A sliding keyboard's harness is led along a folding link made of two of these arms, one turned over. Distances are from the link's fixed pivot, in mm.
- Moving pivot: 40 in front of the fixed one with the keyboard home, 440 in front when it is right out.
- Folded, the elbow points sideways. A wall stands 270 to that side.
- Pivots: 4 mm screw shoulders, 2.2 long. Elbow: a 4 mm rivet set to a grip of 4.2 over both arms.
- Harness: 4 mm across, tied to both arms, never bent tighter than 20 mm radius. It must not be pinched between the arms.
- The elbow hangs free, with no support under it.
- 20,000 openings.
- 4,000 a year.

Two arms must span 440 mm without pulling straight, so each needs well over 220 mm between its holes. Folded, the elbow must stay short of the wall at 270. I set it 250 mm along and 20 mm across, which leaves 14 mm from the arm's rounded end to the wall and a reach of about 500 mm.

The 20 mm is a crank: the last stretch turns through a quarter circle of 20 mm radius. Folded, the two arms then lie 40 mm apart and parallel. The harness makes its U-turn between them at 20 mm radius and is never caught between them.

Three 8 x 3.2 mm slots take cable ties. The last is 35 mm short of the elbow, so the loop there stays free.

Over 2 mm sheet, each screw's shoulder leaves the arm 0.2 mm of play, and the rivet's grip leaves 0.2 mm for the two arms together. The arm is 12 mm wide with 4.2 mm holes. It weighs about 50 g, so DC01 is stiff enough to hang free. Lasered flat and zinc plated, it needs no folding.

The model, in CadQuery:

```python
"""Short link arm."""

import cadquery as cq

PLATE = 2
PIVOT = 4.2
LINK_R = 20
LINK_Y = 482
LINK_TIES = (90, 35)
LOWER_PIVOT, UPPER_PIVOT = (-130, LINK_Y - 2 * LINK_R), (-105, LINK_Y - 2 * LINK_R)
LINK_L = {LOWER_PIVOT: 250, UPPER_PIVOT: 285}  # length along the arm, by its link's moving pivot: 250 is this arm's, 285 another link's


def link_ties(length):
    first, last = LINK_TIES[0], length - LINK_TIES[1]
    return first, (first + last) / 2, last


length = LINK_L[LOWER_PIVOT]

run = length - LINK_R
half = 12 / 2
arm = (
    cq.Workplane("XY")
    .moveTo(0, -half)
    .lineTo(run, -half)
    .tangentArcPoint((length + half, LINK_R), relative=False)
    .tangentArcPoint((length - half, LINK_R), relative=False)
    .tangentArcPoint((run, half), relative=False)
    .lineTo(0, half)
    .tangentArcPoint((0, -half), relative=False)
    .close()
    .pushPoints([(x, 0) for x in link_ties(length)])
    .slot2D(8, 3.2)
    .pushPoints([(0, 0), (length, LINK_R)])
    .circle(PIVOT / 2)
    .extrude(PLATE / 2, both=True)
)

result = arm
```
